- Seals the lid of a robot's wrist joint against dust and splashes, IP54.
- The joint face is flat, but it cuts a round barrel at 18.5 degrees, so it is an ellipse. All sizes here are across the barrel; along the slope they grow by 1 / cos 18.5°.
- Housing rim: 76 mm outside, 69 mm inside.
- Lid rim: the same outside at the slope's lowest point and, through the lid's draft, 0.5 mm further in at its highest, with a 2.2 mm wall of moulded plastic.
- Three screws pull the lid onto fixed stops, which leave 1.35 mm between the two rims.
- The lid comes off for service; the seal should stay usable.
- It must not show outside, nor hang into the electronics.
- 300 a year.

Only three screws press a thin plastic lid, so the seal has to be soft. I choose black closed-cell EPDM foam: it yields under little force and doesn't soak up water. It is cut flat from 2 mm sheet, with no mould.

The stops leave 1.35 mm, so the foam is squeezed by 0.65 mm, about a third. That takes up unevenness in a painted casting and a moulded rim without bowing the lid.

The ring is 2.5 mm wide across the barrel, 74.6 mm outside and 69.6 mm inside. On the housing it lies 0.7 mm within the outer edge and 0.3 mm short of the inner one. The lid's wall covers at least 1.5 mm of its width. Along the slope both ellipses are stretched by 1.055, so that the ring follows the slanted rim.

The ring's edge is cut square to the sheet, so it leans 18.5 degrees from the barrel's side. Over the 1.35 mm gap that makes 1.35 × sin 18.5° = 0.43 mm. With the outer ellipse only 0.2 mm within the edge, the foam would stand 0.2 mm out of the barrel at the rim's lowest point. At 0.7 mm it stays 0.27 mm inside. Even unsqueezed, when it leans 2 × sin 18.5° = 0.63 mm, it doesn't stand out. Its edge can still be seen in the open gap, so the foam is black, to pass for the gap's shadow.

The part in OpenSCAD (millimetres):

```openscad
// Small lid gasket, cut from black foam.

$fn = 192;

radius = 38;
rim = [15, 40.5];
gasket = 2;

eps = 0.01;

rim_slope = atan2(rim[1] - rim[0], 2 * radius);
stretch = 1 / cos(rim_slope);

module ellipse(r) {
    scale([stretch, 1]) circle(r);
}

linear_extrude(gasket)
    difference() {
        ellipse(radius - 0.7);  // the square-cut edge leans outward at the rim's lowest point
        ellipse(radius - 3.2);
    }
```
